The cooling bay of our benchtop centrifuge needs its outer side wall. It closes the bay, lets room air in to the condenser and keeps fingers out.

Measure heights from the base plate's underside and lengths forward from the back plate's inner face.

- Base plate edge and deck flange, flush with each other: M4 threads at lengths 47.5, 297.5 and 547.5 mm, heights 4 and 262 mm. The deck's top is at 277 mm.
- Back plate: one tapping screw, 4.2 mm, enters this part 20.5 mm in from those flush faces, 40 mm up. The base's top is at 8 mm and the deck's rear flange starts at 233 mm.
- Front cover: laps over the outside from 583.5 mm forward.
- Condenser: 4.5 mm inside the wall. Its fan opening is 202 mm across, centred 459.5 mm forward and 130 mm up.
- Earth screw, M4: 29.5 mm forward, 67 mm up.

It carries no load beyond handling. We build 2,500 machines a year.

This wall mainly has to pass air, so I chose 1.5 mm DC01 sheet, turret-punched, bent once and powder coated. The coat insulates, and under the earth screw's nut it could cut this wall off from the earth wire. So a 12 mm circle round that hole is masked on the inside before coating, and the wire is clamped to bare steel. What stays bare round the nut is greased after tightening, against rust.

The vents are 9 mm squares at 12.7 mm pitch, 17 by 17 of them, centred on the fan. The field is 212 mm square, so it covers the 202 mm fan opening. Its open area is 289 × 81 mm² = 0.023 m², about 73% of that opening. A 12 mm test finger cannot pass a 9 mm square. The webs are 3.7 mm wide, over twice the sheet thickness, so they survive punching. One square tool makes the whole field.

Punching is done from the outside, so a hand meets the rolled edges and the burr stands inside.

A 30 mm flange at the back takes the back plate's screw in a 3.2 mm hole. It stops 3 mm above the base and 4 mm below the deck's flange, so all three can lie in one plane behind the back plate. The front edge runs on 18 mm under the front cover.

CAD program (CadQuery, mm):

```python
"""Right panel.

z is up and y runs to the back. The base plate's underside is at z = 13,
the back plate's inner face at y = 297.5.
"""

import math

import cadquery as cq

BASE_Z = 13
BASE_T = 8
FLOOR = BASE_Z + BASE_T
CASE_X1 = 450.5
CASE_FRONT = -304
CASE_BACK = 297.5
SKIN = 1.5
DECK_Z = 290
DECK_REAR = 44
SIDE_SCREWS = [(y, z) for y in (-250, 0, 250) for z in (BASE_Z + BASE_T / 2, 275)]
VENT, VENT_PITCH = 9, 12.7
SIDE_VENT = (-162, 143, 17, 17)
CORNER_SCREWS = [(-253, 53), (430, 53)]
SIDE_EARTH = (268, 80)  # masked 12 mm across on the inside before coating

x = CASE_X1 + SKIN
y1 = CASE_BACK - 2 * SKIN
corner = CORNER_SCREWS[1]
vent_y, vent_z, columns, rows = SIDE_VENT

# A flat side; x is its outer face.
side = (
    cq.Workplane("YZ", origin=(x, 0, 0))
    .moveTo(CASE_FRONT, BASE_Z)
    .rect(y1 - CASE_FRONT, DECK_Z - BASE_Z, centered=False)
    .pushPoints(SIDE_SCREWS + [SIDE_EARTH])
    .circle(2.25)
    .center(vent_y, vent_z)
    .rarray(VENT_PITCH, VENT_PITCH, columns, rows)
    .rect(VENT, VENT)
    .extrude(-SKIN)
)

# A flange for the back plate: a right-angled bend of inside radius SKIN and its leg.
bend_x = x - 2 * SKIN
tip_x = corner[0] - 8
c = math.sqrt(0.5)
flange_z0 = FLOOR + 3
flange_z1 = DECK_Z - DECK_REAR - 4
flange = (
    cq.Workplane("XY", origin=(0, 0, flange_z0))
    .moveTo(x, y1)
    .threePointArc((bend_x + 2 * SKIN * c, y1 + 2 * SKIN * c), (bend_x, CASE_BACK))
    .lineTo(tip_x, CASE_BACK)
    .lineTo(tip_x, CASE_BACK - SKIN)
    .lineTo(bend_x, CASE_BACK - SKIN)
    .threePointArc((bend_x + SKIN * c, y1 + SKIN * c), (bend_x + SKIN, y1))
    .close()
    .extrude(flange_z1 - flange_z0)
)
corner_hole = (
    cq.Workplane("XZ", origin=(corner[0], CASE_BACK, corner[1]))
    .circle(3.2 / 2)
    .extrude(SKIN)
)

result = side.union(flange.cut(corner_hole))
```
